This part closes one side of a toy's gearbox and carries the outer ends of its shafts. x is measured from the middle of the box, h above the floor, y outward from the box's middle plane.

- Six fixed steel pins, 2.0 mm, end at y 30.0: x ±16.4, ±26.35, ±36.3, h 32.0. Their inner ends are held firmly but may lean.
- Two acetal output journals, 6.85 mm: x ±40, h 42, from y 28.15 to 31.8. Tooth force up to 15 N.
- Gear hubs end at y 28.15.
- Three posts, 3.5 mm at their tips, end at y 27.5: x ±27.5, h 42.6, and x 0, h 32.0. They take 1.7 mm screws with heads 3.2 wide and 1.2 high.
- The case wall lies from y 30.7 to 31.9, with 9.5 mm round seats at the outputs that must carry the gearbox.
- Damp rooms occur.
- 60,000 a year.

The cover has to align pins that may lean, so its holes are 2.1 mm and drop over all six at once. They go right through the 2.1 mm plate, and each pin reaches 1.7 mm into its hole.

Each output runs in a 7 mm bore. The bore continues into a sleeve of 9.4 mm outside, which fills the seat in the case wall. One feature is thus both bearing and mount, and a shoulder behind the wall keeps the unit in place sideways. Nylon is a good partner for the acetal journals.

The middle post sits in a round seat and locates the cover. The outer two seats are slots, so small errors in pitch don't jam it. The screw heads are sunk flush, as the wall is only 0.3 mm away.

Nylon's weakness is damp. Over the 80 mm between the sleeves it can grow by 0.4 mm or more, against 0.1 mm of play, so the cover has to bend a little. That needs a damp test. The mould needs no slides.

The model, in FreeCAD:

```python
"""Gear cover. It holds the pins' outer ends; its two sleeves are the outputs' bearings, and carry the unit in the case.

The model's y is the brief's height h, and its z is the brief's y, outward from the box's middle plane.
The constants are named otherwise: _Z is a height, and _Y a place outward.
"""

import math
import FreeCAD as App
import Part
from FreeCAD import Vector

M = 8  # module: pitch of holes and studs
PLAY = 0.1  # allowance in fits and between faces
DRAFT = 0.6
SLOPE = math.tan(math.radians(DRAFT))
WHEEL_R = 34
BLOCK_W = 63.8
AXLE_Z = WHEEL_R
OUTPUT_Z = AXLE_Z + M  # the outputs lie in the seam of the case
OUTPUT_X = 5 * M
SMALL_HEAD = 3.2
SMALL_HEAD_H = 1.2
SMALL_CLEARANCE = 2
SMALL_BOSS = 3.8
LEAD_IN = 0.3
MESH_CENTRES = [9.7, 9.95, 9.95, 10.7]  # from the motor on
GEAR_PIN_D = 2
GEAR_PIN_PLAY = 0.1
MOTOR_PITCH = 16.4
GEAR_PINS_X = [MOTOR_PITCH + sum(MESH_CENTRES[1:k]) for k in (1, 2, 3)]  # the first lies amid an inner and an outer motor
GEAR_PIN_Z = OUTPUT_Z - math.sqrt(MESH_CENTRES[-1] ** 2 - (OUTPUT_X - GEAR_PINS_X[-1]) ** 2)
JOURNAL_D = 7
SLEEVE_SEAT = 9.5
PLATE_Y, COVER_Y, PLATE_RIM = (12.6, 14.8), (28.3, 30.4), 2.8  # faces of a gear plate and its cover, and their width round a hole
COVER_SCREWS = [(-27.5, 42.6), (0, GEAR_PIN_Z), (27.5, 42.6)]
COVER_PAD, SPIGOT = 1.4, 0.6  # height of the cover's pads, and how deep a boss stands in its seat
UP = Vector(0, 0, 1)


def peg(x, y, d, z0, z1):
    """A round boss or hole that has its size at z0 and narrows by the draft toward z1."""
    way = 1 if z1 > z0 else -1
    height = abs(z1 - z0)
    return Part.makeCone(d / 2, d / 2 - height * SLOPE, height, Vector(x, y, z0), Vector(0, 0, way))


def slot(x, y, z, length, width, depth):
    """A slot along x, with round ends, from z upward."""
    r = width / 2
    a = length / 2 - r
    outline = Part.Wire([
        Part.LineSegment(Vector(x - a, y - r, z), Vector(x + a, y - r, z)).toShape(),
        Part.Arc(Vector(x + a, y - r, z), Vector(x + a + r, y, z), Vector(x + a, y + r, z)).toShape(),
        Part.LineSegment(Vector(x + a, y + r, z), Vector(x - a, y + r, z)).toShape(),
        Part.Arc(Vector(x - a, y + r, z), Vector(x - a - r, y, z), Vector(x - a, y - r, z)).toShape(),
    ])
    return Part.Face(outline).extrude(Vector(0, 0, depth))


HALF_W = BLOCK_W / 2


def bore(d, mouth, floor, places):
    """Holes without draft, each with a lead-in at its mouth."""
    tools = []
    for x, y in places:
        tools.append(Part.makeCylinder(d / 2, floor - mouth, Vector(x, y, mouth)))
        tools.append(Part.makeCone(d / 2 + LEAD_IN, d / 2, LEAD_IN, Vector(x, y, mouth)))
    return tools


GEAR_PINS = [(end * x, GEAR_PIN_Z) for end in (-1, 1) for x in GEAR_PINS_X]
OUTPUTS = [(end * OUTPUT_X, OUTPUT_Z) for end in (-1, 1)]
PAD_Y = COVER_Y[0] - COVER_PAD

(inner, outer), seat = COVER_Y, SMALL_BOSS - 2 * (PAD_Y - PLATE_Y[1]) * SLOPE + PLAY
wing = [(GEAR_PINS_X[0], GEAR_PIN_Z), (GEAR_PINS_X[-1], GEAR_PIN_Z), OUTPUTS[-1], COVER_SCREWS[-1]]

cover = Part.makeBox(2 * GEAR_PINS_X[0], 2 * PLATE_RIM, outer - inner,
                     Vector(-GEAR_PINS_X[0], GEAR_PIN_Z - PLATE_RIM, inner))
bosses = []
for end in (-1, 1):
    points = [Vector(end * x, z, inner) for x, z in wing[::end]]
    outline = Part.Face(Part.makePolygon(points + points[:1])).makeOffset2D(PLATE_RIM)
    bosses.append(outline.extrude(Vector(0, 0, outer - inner)))
for x, z in OUTPUTS:
    # a shoulder behind the case's wall, its seam turned inward
    shoulder = Part.makeCylinder(SLEEVE_SEAT / 2 + 0.5, outer - inner, Vector(x, z, inner))
    shoulder.rotate(Vector(x, z, inner), UP, 180 if x > 0 else 0)
    bosses.append(shoulder)
cover = cover.multiFuse(bosses).removeSplitter()

bosses = [Part.makeCylinder((SLEEVE_SEAT - PLAY) / 2, HALF_W - PLAY - outer, Vector(x, z, outer)) for x, z in OUTPUTS]
holes = []
for x, z in COVER_SCREWS:
    bosses.append(peg(x, z, 2 * PLATE_RIM - 2 * PLAY, inner, PAD_Y))
    holes.append(peg(x, z, SMALL_HEAD + 3 * PLAY, outer, outer - SMALL_HEAD_H))
    # the middle seat locates; the outer two are slots
    if x:
        holes.append(slot(x, z, PAD_Y, seat + 3 * PLAY, seat, SPIGOT))
    else:
        holes.append(Part.makeCylinder(seat / 2, SPIGOT, Vector(x, z, PAD_Y)))
    holes.append(Part.makeCylinder(SMALL_CLEARANCE / 2, outer - PAD_Y, Vector(x, z, PAD_Y)))
holes += bore(JOURNAL_D, inner, HALF_W, OUTPUTS)
holes += bore(GEAR_PIN_D + GEAR_PIN_PLAY, inner, outer, GEAR_PINS)
cover = cover.multiFuse(bosses).removeSplitter()
for hole in holes:
    cover = cover.cut(hole)

result = cover.removeSplitter()
Part.show(result)
```
